A drive caddy must touch the earthed ceiling of its bay all along its top edge, and slide against it at each of 1,000 swaps. The contact piece sits on a steel screen 0.6 thick: an upright wall whose rear face is the datum, and a flat top that runs 16.3 forward, with the corner between them rounded to 1.2 outside. The top's front edge has six notches, 1.1 deep and 8.9 wide, at 16.6 pitch. The ceiling lies 1.4 above the top, but a careless push may press the contact flat. The screen's top is 93 long. The piece is held at the wall's rear face, and 300,000 are used a year.

Spring contact in a 1.4 gap calls for thin, hard strip: stainless 301, 0.08 thick, from a fine progressive die.

The strip rises from the wall's upper corner into an arch about 2.0 high, so the ceiling presses it down by 0.6. The crest is bent to a radius of 8. Pressed flat, it strains 0.04 / 8 = 0.5%, or about 950 MPa, which is close to the yield of full-hard 301, so any set is to be tested. In the 1.4 gap it strains less.

Slits 0.6 wide divide it into eleven fingers at 8.3 pitch, half the pitch of the notches, so each can follow the ceiling; short bridges between the slits keep it one piece. Eleven feet lie flat behind the wall for the welds. At the front the tips rest free on the top and slide forward as the arch flattens. Every other finger hooks down through a notch and under the edge with 0.2 clearance, so that nothing can catch and peel the strip up.

The part in CadQuery (millimetres):

```python
"""Top EMI fingers."""

import math

import cadquery as cq

SHEET_T = 0.6
TOP_FLANGE_Y = -16.3
NOTCH = 1.1
TOP_FINGERS = (11, 8.3, 2.4, 7, TOP_FLANGE_Y)
STRIP_T, STRIP_SKID, SKID_R, SLIT_W, SLIT_L = 0.08, 1.8, 4, 0.6, 4.8
CREST_R = 8  # so wide that the arch springs back from lying flat
STRIP_FOOT, STRIP_LIP, STRIP_HOOK, FOLD_R = 3.8, 0.6, 2.2, 0.35
PLAY = 0.2


def bent(centre_line, thickness, radii):
    """The section of a bent sheet, with the inner radius of each bend."""
    points = [cq.Vector(*p) for p in centre_line]
    runs = [(q - p).normalized() for p, q in zip(points, points[1:])]

    def side(offset):
        """One face of the sheet: its start, the three points of each bend, its end."""

        def shifted(point, along):
            return (point.x - along.y * offset, point.y + along.x * offset)

        bends = []
        for corner, a, b, r in zip(points[1:-1], runs, runs[1:], radii):
            radius, half_turn = r + thickness / 2, a.getAngle(b) / 2
            reach = radius * math.tan(half_turn)
            inset = radius * (1 / math.cos(half_turn) - 1)
            bends.append((
                shifted(corner - a * reach, a),
                shifted(corner + (b - a).normalized() * inset, (a + b).normalized()),
                shifted(corner + b * reach, b),
            ))
        return shifted(points[0], runs[0]), bends, shifted(points[-1], runs[-1])

    left_start, left_bends, left_end = side(thickness / 2)
    right_start, right_bends, right_end = side(-thickness / 2)

    section = cq.Workplane("YZ").moveTo(*left_start)
    for start, middle, end in left_bends:
        section = section.lineTo(*start).threePointArc(middle, end)
    section = section.lineTo(*left_end).lineTo(*right_end)
    for start, middle, end in reversed(right_bends):
        section = section.lineTo(*end).threePointArc(middle, start)
    return section.lineTo(*right_start).close()


def finger_strip(count, pitch, crest, crest_at, edge, feet):
    """An arched leaf that rises from the shield's corner. Its feet lie behind the shield, every other finger hooks round the flange's edge, and the tips slide as the bay presses the crest."""
    half, hook, under = STRIP_T / 2, edge + NOTCH - FOLD_R - STRIP_T, -SHEET_T - PLAY - STRIP_T / 2
    lip, tip = (half, -STRIP_LIP), (hook + 0.7, half)

    strip = bent(
        [lip, (half, -0.1), (-crest_at, crest), (hook + STRIP_SKID, half), tip],
        STRIP_T,
        (FOLD_R, CREST_R, SKID_R),
    ).extrude(count * pitch / 2, both=True)

    hooked = bent(
        [tip, (hook, half), (hook, under), (hook + STRIP_HOOK, under)],
        STRIP_T,
        (FOLD_R, FOLD_R),
    ).extrude(pitch / 2, both=True)
    for i in range(0, count, 2):
        strip = strip.union(hooked.translate(((i - count // 2) * pitch, 0, 0)))

    strip = strip.union(
        cq.Workplane("XY", origin=(0, half, -(STRIP_FOOT + STRIP_LIP) / 2))
        .rarray((count - 1) * pitch / (feet - 1), 1, feet, 1)
        .box(pitch, STRIP_T, STRIP_FOOT - STRIP_LIP)
    )

    # Slits through the rear fold, over the crest, and between the tips
    for y, length in ((0, 1.6), (-crest_at, SLIT_L), (hook, 6)):
        strip = strip.cut(
            cq.Workplane("XY", origin=(0, y, 0))
            .rarray(pitch, 1, count - 1, 1)
            .slot2D(length, SLIT_W, 90)
            .extrude(STRIP_FOOT, both=True)
        )
    return strip


result = finger_strip(*TOP_FINGERS, feet=TOP_FINGERS[0])
```
